Steered upright of a camera car's wheel; one part should serve all four corners. Datum: drive joint's centre on the vertical steering axis, x outboard, y toward the steering rod.
- Wheel bearings, 12 x 24 x 6 mm: x 10 to 16 and 24 to 30.
- Carrier: jaws 44.2 mm apart, each with a 1 mm bush flange inside. M6 screws on the steering axis clamp 10 mm pivot sleeves to this part.
- Drive joint with its boot: 21.6 mm across, turning, from x −5 to 9.
- Rod's ball: M4 screw at (−18, 60), seated 3 mm above the axle's height; pulls 113 N.
- Stop at 31 degrees of steer, on the carrier's flat side at y 14, x −36 to −27.
- Wheel loads: 200 N up at x 41.5, 180 N sideways at the road, 85 mm down.
- Wet grit; 600 a year.

One part for four corners means that it must also work upside down. So I make it symmetrical about the axle's height: a 6 mm steering arm in the middle puts the ball's seat 3 mm up either way.

It is milled from 6061-T6 bar and anodised. The barrel is 29 mm across, which leaves 2.5 mm round the bearings. Between them a 21 mm bore forms the shoulder for both, so each seat is bored from its own end. Inboard the bore opens to 25 mm for the turning joint and its boot.

The pivot bosses end 21 mm above and below the axle, which leaves 0.1 mm at each bush flange. Each takes an M6 thread 8.5 mm long. Fillets of 4.2 mm lead the bosses into the barrel.

The arm bends hardest at its foot, where the fillets to the barrel begin: there the rod's 113 N acts on a 43 mm lever and a section 13 mm wide and 6 mm thick, about 29 MPa of bending, roughly a tenth of the alloy's yield strength. A lug on the arm lands on the carrier at 31 degrees, so no separate stop is needed.

The model, in CadQuery:

```python
"""Knuckle. The same piece serves on the other side, upside down."""

import math
import cadquery as cq

LEAD_IN = 0.4  # chamfer at the mouth of a seat
WHEEL_BEARING = ("6901", 12, 24, 6, 15.8)
CARRIER_Y = 14
KING_THREAD = 6
KNUCKLE_D, KNUCKLE_X, KNUCKLE_BOSS, KNUCKLE_RIB = 29, (-7, 30), 21, (6, 6)
KNUCKLE_MOUTH, KNUCKLE_SHOULDER = 25, 21
WHEEL_BEARINGS_X = [10, 24]
STEER_BALL, STEER_ARM_T = (-18, 60), 6
LOCK_STOP, STOP_REACH, STOP_LUG = 31, 34.5, 4  # at this angle of the inner wheel a lug on the steering arm lands on the carrier's side
STOP_THROAT, STOP_BLEND = (-13, 37), 6.2

(first, last), (rib_x, rib_y), (ball_x, ball_y) = KNUCKLE_X, KNUCKLE_RIB, STEER_BALL
root = KNUCKLE_D / 2 + 6
lock_sin, lock_cos = math.sin(math.radians(LOCK_STOP)), math.cos(math.radians(LOCK_STOP))
stop = [(y * lock_sin - STOP_REACH * lock_cos, y * lock_cos + STOP_REACH * lock_sin) for y in (CARRIER_Y + STOP_LUG, CARRIER_Y)]
stop_root = (CARRIER_Y - first * lock_sin) / lock_cos

# inner end: barrel, kingpin bosses and the root of the steering arm
end = cq.Workplane("YZ", origin=(first, 0, 0))
knuckle = (
    end.circle(KNUCKLE_D / 2).extrude(rib_x - first)
    .union(end.rect(2 * rib_y, 2 * KNUCKLE_BOSS).extrude(rib_x - first))
    .union(end.center(root / 2, 0).rect(root, STEER_ARM_T).extrude(rib_x - first))
    .edges("|X")
    .filter(lambda e: abs(math.hypot(e.Center().y, e.Center().z) - KNUCKLE_D / 2) < 0.01)
    .fillet(4.2)
)

# steering arm, each rounded corner with its radius
rounded = [
    ((ball_x + 4, ball_y + 5), 4),
    ((ball_x - 7, ball_y + 5), 4),
    (STOP_THROAT, STOP_BLEND),
    (stop[0], 1),
    (stop[1], 1),
    ((first, stop_root), STOP_BLEND),
]
arm = (
    cq.Workplane("XY", origin=(0, 0, -STEER_ARM_T / 2))
    .polyline([(rib_x, root), *[point for point, _ in rounded], (first, KNUCKLE_D / 2), (rib_x, KNUCKLE_D / 2)])
    .close()
    .extrude(STEER_ARM_T)
)
for (x, y), radius in rounded:
    arm = arm.edges("|Z").edges(cq.selectors.NearestToPointSelector((x, y, 0))).fillet(radius)

barrel = cq.Workplane("YZ").circle(KNUCKLE_D / 2).extrude(last)

# bearing seats, with a lead-in at each mouth
(inner, outer), seat, width = WHEEL_BEARINGS_X, WHEEL_BEARING[2] / 2, WHEEL_BEARING[3]
bore = (
    cq.Workplane("XY")
    .polyline([
        (first, 0), (first, KNUCKLE_MOUTH / 2), (inner, KNUCKLE_MOUTH / 2),
        (inner, seat + LEAD_IN), (inner + LEAD_IN, seat), (inner + width, seat), (inner + width, KNUCKLE_SHOULDER / 2),
        (outer, KNUCKLE_SHOULDER / 2), (outer, seat), (last - LEAD_IN, seat), (last, seat + LEAD_IN), (last, 0),
    ])
    .close()
    .revolve(360, (0, 0, 0), (1, 0, 0))
)

knuckle = (
    knuckle.union(arm).union(barrel).cut(bore)
    .copyWorkplane(cq.Workplane("XY", origin=(0, 0, KNUCKLE_BOSS)))
    .pushPoints([(0, 0)]).hole(KING_THREAD)
    .pushPoints([STEER_BALL]).hole(4)
)

result = knuckle
```
